Each end of a cable drum's shaft runs in a 608 ball bearing, 8 x 22 x 7 mm, and this part holds that bearing in a 2 mm steel side plate. The datum is the plate's outer face, on the shaft's axis. The plate has a 27.3 mm hole and three 3.4 mm holes on a 35 mm circle for M3 screws. The shaft's shoulder lies 8 mm inward of the datum, and the bearing's inner face should stop 0.2 mm short of it. On one side a pulley's hub, 20 mm across, begins 4.5 mm outward; on the other, hexagon standoffs, 5.5 mm across flats, stand on the screws. The belt loads the bearing with about 50 N, and a transport shock of 50 g pushes the 0.35 kg drum outward with 170 N. The shaft turns at 133 rpm in damp air. A year's need is 800.

Two millimetres of sheet is too thin to seat a 7 mm bearing, so a flanged sleeve carries it inward through the plate. The flange, 44 mm across and 3.5 mm thick, sits on the outer face, which leaves 1 mm to the pulley. Three screws hold it; in a shock they take the drum's push, under 60 N each.

The sleeve is 27 mm across and locates in the plate's hole. It ends 7.8 mm inward, flush with the bearing, which leaves the 0.2 mm gap to the shaft's shoulder. The seat is bored to 21.99 mm for a light press, with 2.5 mm of wall round it. Behind the bearing the bore narrows to 18 mm: that shoulder backs the outer ring and stays clear of the inner one.

I turn it from 6061 bar. Pilot and bearing seat are cut in one chucking, so they run true to each other and both bearings line up through their plates.

The part in CadQuery (millimetres):

```python
"""Bearing housing."""

import math
import cadquery as cq

CHEEK_T = 2
CHEEK_X = 50
END_PLAY = 0.2
SHOULDER = 44
BEARING_W = 7
BEARING_SEAT = 21.99
HOUSING_D, HOUSING_FLANGE, HOUSING_T, HOUSING_PCD = 27, 44, 3.5, 35


def sin(degrees):
    return math.sin(math.radians(degrees))


def cos(degrees):
    return math.cos(math.radians(degrees))


def polar(r, degrees):
    return r * cos(degrees), r * sin(degrees)


def turned(*points):
    """A solid of revolution about z, from (r, z) points."""
    return cq.Workplane("XZ").polyline(points).close().revolve(360, (0, 0, 0), (0, 1, 0))


CLEAR_M3 = 3.4
HOUSING_TURNS = (90, 210, 330)
HOUSING_HOLES = [polar(HOUSING_PCD / 2, a) for a in HOUSING_TURNS]
HOUSING_IN = SHOULDER + END_PLAY - CHEEK_X - CHEEK_T
HOUSING_BORE = 18

seat, r, flange = BEARING_SEAT / 2, HOUSING_D / 2, HOUSING_FLANGE / 2
housing = (
    turned((seat + 0.3, HOUSING_IN), (r - 0.5, HOUSING_IN), (r, HOUSING_IN + 0.5), (r, 0), (flange, 0), (flange, HOUSING_T), (HOUSING_BORE / 2, HOUSING_T),
           (HOUSING_BORE / 2, HOUSING_IN + BEARING_W), (seat, HOUSING_IN + BEARING_W), (seat, HOUSING_IN + 0.3))
    .copyWorkplane(cq.Workplane("XY", origin=(0, 0, HOUSING_T)))
    .pushPoints(HOUSING_HOLES)
    .hole(CLEAR_M3)
)

result = housing
```
